A check valve keeps one brake accumulator on a tractor from draining back. Its 11 mm ball sits deep in a stepped hole closed by an M18 plug. The part wanted fills the distance between plug and ball, carries the ball's spring and limits its lift.

Distances are from the plug's flat inner end, 16 mm across, towards the ball:

- Hole: 16.5 mm in diameter to 4.5 mm, then a shoulder and a taper from 14 down to 12.5 mm.
- Ball: its near side is at 13.2 mm when shut. Stop it after 3.5 mm.
- Spring: 7.6 mm outside, 0.6 mm wire. Its ball end is at 14.25 mm; it needs 8.25 mm of length with the valve shut.
- A 4 mm drilling to a relief valve enters the side of the hole at 8.5 mm and must stay open.

Loads cannot exceed 50 bar on the 7.8 mm circle where the ball seals: 5 MPa x 47.5 mm² = 238 N. Mineral oil, -20 to 100 °C. Quantity: 3,000 a year.

Three diameters, turned from free-cutting steel bar, follow the stepped hole.

- **Foot, 16 mm x 4 mm.** It stands on the plug and is centred by the 16.5 mm hole with 0.25 mm a side. It ends 0.5 mm short of the shoulder, so the plug can be tightened fully without trapping it.
- **Step, 10 mm in diameter.** The foot cannot enter the narrower hole, so this step carries the spring on to 6 mm from the plug: 14.25 - 8.25. It is wider than the 7.6 mm spring, and it ends before the relief drilling, whose edge is at 6.5 mm.
- **Stem, 6 mm in diameter and 3.7 mm long.** Its tip is at 9.7 mm, which stops the ball after 3.5 mm. It guides the spring, 6.4 mm inside, with 0.2 mm a side, and the spring leaves 2.45 mm to the 12.5 mm hole for oil to reach the drilling.

Even the full 238 N gives only 238 / 28 = 8.5 MPa in the stem. The ball meets the flat tip at a point, though, and dents it: at a hardness of about 1,500 MPa it needs 238 / 1,500 = 0.16 mm², a dent 0.45 mm across and 0.005 mm deep. That adds next to nothing to the 3.5 mm lift, so the steel stays unhardened.

The part in FreeCAD (millimetres):

```python
"""Long ball stop. Z points to the ball; z = 0 is the spring's seat, 6 mm from the plug's inner end."""

from math import sqrt
import FreeCAD as App
import Part
from FreeCAD import Vector

STUD = 11
LONG_STUD = 14
CHECK_BALL = 11
CHECK_CONE = 9
CHECK_LIFT = 3.5
CHECK_SHORT = 28.5
CHECK_LONG = 36
BALL_RISE = CHECK_BALL / sqrt(2) - CHECK_CONE / 2
STOP_BASE = 1.5
STOP_STEM_D = 6
STOP_STEM = CHECK_SHORT - STUD - STOP_BASE - CHECK_LIFT - CHECK_BALL / 2 - BALL_RISE
LONG_STOP_D, LONG_STOP_FOOT, LONG_STOP_STEP = 16, 4, 10  # its foot is guided by the core of the M18 hole
LONG_STOP_BASE = STOP_BASE + (CHECK_LONG - LONG_STUD) - (CHECK_SHORT - STUD)

bottom = Vector(0, 0, -LONG_STOP_BASE)
step = Part.makeCylinder(LONG_STOP_STEP / 2, LONG_STOP_BASE, bottom)
stem = Part.makeCylinder(STOP_STEM_D / 2, STOP_STEM)
foot = Part.makeCylinder(LONG_STOP_D / 2, LONG_STOP_FOOT, bottom)

result = step.multiFuse([stem, foot]).removeSplitter()
Part.show(result)
```
